Between a laser's beam expander and its mirror scanner, the 6 mm beam needs a closed, dust-tight way that also brings in a red pointer; the axis runs 18 mm above a flat bed. Measured along it from the scanner's rear wall, a 20 H7 bore lies 2 to 10.3 mm inside the scanner, with a set screw from above at 6.5 mm; on the other side, a combiner glass of 15.8 × 2.9 mm, 14 mm tall, stands at 45° with its middle 16 mm out, and the pointer, 6 mm thick and 18 mm long, shines across the axis from the left, its front end 7 mm short of it. The expander's 24 mm nose ends 32 mm out, moves up to 0.5 mm sideways while the source is being centred, and seals on a foam ring of 18 × 25 × 3 mm; 1,000 sets a year.

Scanner bore, beam and expander share one axis, so the part is turned from 6061-T6, then milled for glass and pointer, and anodised.

A 19.96 mm spigot, 10 mm long, centres it in the scanner. The 10 mm bore leaves 2 mm round the beam as far as the glass, which shifts the beam by 0.9 mm towards the pointer's side; from there to the scanner, 1.1 mm is left on that side. At the other end a 25 mm seat gives the expander's nose its 0.5 mm of movement all round. The seat is 12 mm deep and the nose enters 10 mm, so the 3 mm foam is squeezed to 2 mm.

The 35 mm outside leaves 5 mm of wall there and 18 − 17.5 = 0.5 mm above the bed.

A flat on top, 11 mm above the axis, gives the cutter a level start for the glass's slot. The slot, 3 mm wide at 45°, ends 6 mm below the axis, so the glass covers the whole beam. Black silicone holds the glass and fills the rest of the slot outside the bore, against dust and stray light. The pointer sits in a 6.1 mm cross hole under an M3 set screw. Its 0.1 mm of play would let dust in, so a bead of the same silicone closes the hole round it, outside the tube, where 7 + 18 − 17.5 = 7.5 mm of the pointer stands out. The bead goes on once the set screw is tight.

The part in FreeCAD (millimetres):

```python
"""Beam tube. Along z from the scanner's rear wall; -y is up. It carries combiner and pointer, and covers the expander's nose."""

import FreeCAD as App
import Part
from FreeCAD import Vector

FRONT = Vector(0, -1, 0)
LEFT = Vector(-1, 0, 0)
EXPANDER_D = 24
TUBE_D, TUBE_L = 35, 42
TUBE_SPIGOT, TUBE_PLAY, TUBE_BORE, TUBE_SEAT, TUBE_CHAMFER = (20, 10), 0.04, 10, (EXPANDER_D + 1, 12), 0.5
COMBINER_Y = 16
COMBINER_SLOT = (16, 3)
COMBINER_SINK = 6
TUBE_FLAT, TUBE_FLAT_L = 11, 20
POINTER_SEAT = 6.1  # a bead of black silicone closes it round the pointer
TUBE_SET_X = -11  # the pointer's set screw


def block(x0, x1, y0, y1, z0, z1):
    return Part.makeBox(x1 - x0, y1 - y0, z1 - z0, Vector(x0, y0, z0))


def barrel(d, z0, z1):
    return Part.makeCylinder(d / 2, z1 - z0, Vector(0, 0, z0))


def drill(points, face, d, depth):
    """Holes at points on a face that looks along face."""
    return [Part.makeCylinder(d / 2, depth, p, face * -1) for p in points]


def slot(length, width, y, z):
    """A slot's face across y, with length between the centres of its ends."""
    x, r = length / 2, width / 2
    a, b = Vector(-x, y, z - r), Vector(x, y, z - r)
    c, d = Vector(x, y, z + r), Vector(-x, y, z + r)
    return Part.Face(Part.Wire([
        Part.LineSegment(a, b).toShape(),
        Part.Arc(b, Vector(x + r, y, z), c).toShape(),
        Part.LineSegment(c, d).toShape(),
        Part.Arc(d, Vector(-x - r, y, z), a).toShape(),
    ]))


tube = barrel(TUBE_D, 0, TUBE_L)
tube = tube.fuse(barrel(TUBE_SPIGOT[0] - TUBE_PLAY, -TUBE_SPIGOT[1], 0)).removeSplitter()
ends = [
    e for e in tube.Edges
    if isinstance(e.Curve, Part.Circle)
    and (abs(e.CenterOfMass.z + TUBE_SPIGOT[1]) < 1e-4 or abs(e.CenterOfMass.z - TUBE_L) < 1e-4)
]
tube = tube.makeChamfer(TUBE_CHAMFER, ends)
tube = tube.cut(barrel(TUBE_BORE, -TUBE_SPIGOT[1], TUBE_L))
tube = tube.cut(barrel(TUBE_SEAT[0], TUBE_L - TUBE_SEAT[1], TUBE_L))
tube = tube.cut(block(-TUBE_D, TUBE_D, -TUBE_D, -TUBE_FLAT, COMBINER_Y - TUBE_FLAT_L / 2, COMBINER_Y + TUBE_FLAT_L / 2))
combiner = slot(*COMBINER_SLOT, -TUBE_FLAT, COMBINER_Y).extrude(Vector(0, TUBE_FLAT + COMBINER_SINK, 0))
combiner.rotate(Vector(0, 0, COMBINER_Y), Vector(0, 1, 0), 45)
tube = tube.cut(combiner)
tube = tube.cut(drill([Vector(-TUBE_D / 2, 0, COMBINER_Y)], LEFT, POINTER_SEAT, TUBE_D / 2))
tube = tube.cut(drill([Vector(TUBE_SET_X, -TUBE_FLAT, COMBINER_Y)], FRONT, 3, TUBE_FLAT))

result = tube
Part.show(result)
```
